Sheet for the rotor core of a 12 V brushed motor with two magnet poles. Sixty sheets make a core 30 mm long.

- Field magnets: inner diameter 24 mm.
- Shaft: knurled to 4.1 mm; the core is pressed on it.
- Winding: five coils, each of 52 turns of 0.4 mm wire round its own tooth, laid in by machine from outside. Slots are lined with 0.25 mm film.
- Speed: 8,000 rpm, so the field in the iron reverses at 133 Hz.
- The sheets must hold together as one core, with the teeth in line, before they reach the shaft.
- Needed: 3.6 million sheets a year.

Thirty millimetres over sixty sheets gives 0.5 mm each. Coated electrical steel M400-50A keeps eddy currents small at 133 Hz, and in millions the sheet is stamped in a progressive die.

The outside is 23 mm, for a 0.5 mm air gap. Five teeth, 3.2 mm wide, stand on an 8.4 mm yoke and end in 1.5 mm shoes that keep the coils in. Each slot has about 33 mm². Two coil sides put 104 wires in it, 13 mm² of copper, which leaves room for film and winding. The 2.4 mm slot mouths let the 0.4 mm wire in easily. Corners have 0.5 mm radii, which spare the film and the punch.

A half-sheared dimple in each tooth, 1.2 mm across and 0.25 mm high, enters the next sheet, so the die delivers a locked core with its teeth in line. Dimples on all sixty sheets would lock the last one 0.25 mm deep into the next core, and the die would deliver an unbroken column. In every sixtieth sheet the die therefore punches five 1.2 mm holes right through in place of the dimples. They take the dimples of the fifty-ninth, and nothing stands out of the last sheet, so the cores come apart. The program builds the sheet for the other fifty-nine places, and with `last=True` the sixtieth. The bore is 4.01 mm, 0.09 under the knurl, for the press fit.

The part in FreeCAD (millimetres):

```python
"""Lamination."""

import FreeCAD as App
import Part
from FreeCAD import Vector
from math import cos, pi, sin

STACK_BORE = 4.01
POLES = 5
ROTOR_D = 23
SHEET_T = 0.5
TOOTH_W, YOKE_D, SHOE_T, SLOT_MOUTH, SLOT_R = 3.2, 8.4, 1.5, 2.4, 0.5
DIMPLE_AT, DIMPLE_D, DIMPLE_H = 8.5, 1.2, 0.25  # half-sheared in each tooth, they lock the sheets in line
ORIGIN, Z = Vector(0, 0, 0), Vector(0, 0, 1)


def outline(points):
    """A closed outline."""
    corners = [Vector(x, y, 0) for x, y in points]
    return Part.Face(Part.makePolygon(corners + corners[:1]))


def slot_line(inset, end):
    """The wall of the slot on +x, inset from the steel: along the shoe from end off the middle, down one tooth, across the yoke and back up the next."""
    a, b = pi / POLES, pi / POLES / 2
    root, flank, shoe = YOKE_D / 2 + inset, TOOTH_W / 2 + inset, ROTOR_D / 2 - SHOE_T - inset
    tip = end - inset * sin(b)
    half = [
        ((shoe - tip * sin(b)) / cos(b), tip),
        ((flank * sin(b) + shoe * cos(a)) / cos(b), (shoe * sin(a) - flank * cos(b)) / cos(b)),
        (root, (root * sin(a) - flank) / cos(a)),
    ]
    return half + [(x, -y) for x, y in half[::-1]]


def rotor_star(d=ROTOR_D):
    """Five teeth with their shoes, one on +x."""
    wall = slot_line(0, SLOT_MOUTH / 2)
    slot = outline([*wall, (d, -SLOT_MOUTH / 2), (d, SLOT_MOUTH / 2)]).extrude(Vector(0, 0, SHEET_T))
    # the seam of the cylinder lies in a slot, so that every shoe keeps one outer face
    star = Part.makeCylinder(d / 2, SHEET_T).rotated(ORIGIN, Z, 180 / POLES)
    star = star.cut([slot.rotated(ORIGIN, Z, (i + 0.5) * 360 / POLES) for i in range(POLES)])
    upright = [e for e in star.Edges if e.BoundBox.ZLength > SHEET_T / 2]
    return star.makeFillet(SLOT_R, upright)


def lamination(last=False):
    """A sheet with its dimples; the last of each core has holes in their place, so that it doesn't lock into the next core."""
    sheet = rotor_star().cut(Part.makeCylinder(STACK_BORE / 2, SHEET_T))

    def at_teeth(height):
        pin = Part.makeCylinder(DIMPLE_D / 2, height, Vector(DIMPLE_AT, 0, 0))
        return [pin.rotated(ORIGIN, Z, i * 360 / POLES) for i in range(POLES)]

    if last:
        sheet = sheet.cut(at_teeth(SHEET_T))
    else:
        sheet = sheet.fuse(at_teeth(SHEET_T + DIMPLE_H))
        sheet = sheet.cut(at_teeth(DIMPLE_H))
    return sheet.removeSplitter()


result = lamination()  # every sixtieth sheet is lamination(last=True)
Part.show(result)
```
